Link the last gear of a small robot's gearbox to its road wheel. With z outboard from the gearbox's joint plane, the shaft meets, in mm:

- a plain hole in the plastic lid, 4.1 across, z -11.3 to -7.8
- the gear's square seat, 6.06 with 0.5 corners, z -7.5 to -1.2, then a recess 12 across up to z -0.5
- a bronze bush, bore 8, z 0 to 19
- the hub's square seat, 6.06, z 19.2 to 25.4, closed by a 2 mm web through which an M3 x 8 screw holds the wheel

The shaft is pushed through the bush from inboard and must not come out with the wheel. The tyre, radius 36, is centred at z 22.5. It carries 65 N, and up to 45 N sideways. Torque peaks at 1.45 N m. Dry rooms, some grease, 4,000 a year.

Sideways scrub of the tyre is the worst load. At the root of the hub's square it bends the shaft with 45 x 36 + 65 x 3.3 = 1,835 N mm. Bent across its corners, the drilled 6 mm square has a section modulus of about 26 mm³, so the stress is 71 MPa, low for stainless 303, which also turns cleanly and doesn't rust.

The main journal is 7.96 mm, 0.04 under the bush. Both squares are milled into that diameter, so their corners stay inside it and the outer end passes through the bush. An 11 mm collar, 1 mm thick, sits between gear and bush. It locates the gear and keeps the shaft from following the wheel out.

The inboard end steps down to 3.96 mm for the lid. The outer end is tapped M3, 8 mm deep, and the screw uses 6. All ends have 0.3 mm chamfers. It is turned from both ends in collets.

CAD program (CadQuery, mm):

```python
"""Axle."""

import cadquery as cq

EDGE = 0.3  # chamfers and lead-ins
AXLE_D, SQUARE, JOURNAL_D, COLLAR_D = 8, 6, 4, 11  # the squares bear on gear and hub with 27 MPa at the peak torque
AXLE_STEPS = (-11, -7.6, -1.2, -0.2, 19.2, 25.4)  # tip, gear seat, collar, journal, hub seat, end
AXLE_RUN, JOURNAL_RUN, AXLE_TAP = AXLE_D - 0.04, JOURNAL_D - 0.04, (2.5, 8, 11)  # running sizes; tap drill, thread and drilled depth

tip, seat, collar, journal, hub, end = AXLE_STEPS
r, pin, c = AXLE_RUN / 2, JOURNAL_RUN / 2, EDGE

axle = (
    cq.Workplane("XZ")
    .polyline([
        (0, tip), (pin - c, tip), (pin, tip + c), (pin, seat),
        (r - c, seat), (r, seat + c), (r, collar),
        (COLLAR_D / 2, collar), (COLLAR_D / 2, journal),
        (r, journal), (r, end - c), (r - c, end), (0, end),
    ])
    .close()
    .revolve(360, (0, 0, 0), (0, 1, 0))
)

for z0, z1 in ((seat, collar), (hub, end)):
    flats = (
        cq.Workplane("XY", origin=(0, 0, z0))
        .rect(SQUARE + 4, SQUARE + 4)
        .rect(SQUARE, SQUARE)
        .extrude(z1 - z0)
    )
    axle = axle.cut(flats)

for d, depth in ((3, AXLE_TAP[1]), (AXLE_TAP[0], AXLE_TAP[2])):
    axle = axle.cut(cq.Workplane("XY", origin=(0, 0, end)).circle(d / 2).extrude(-depth))

result = axle
```
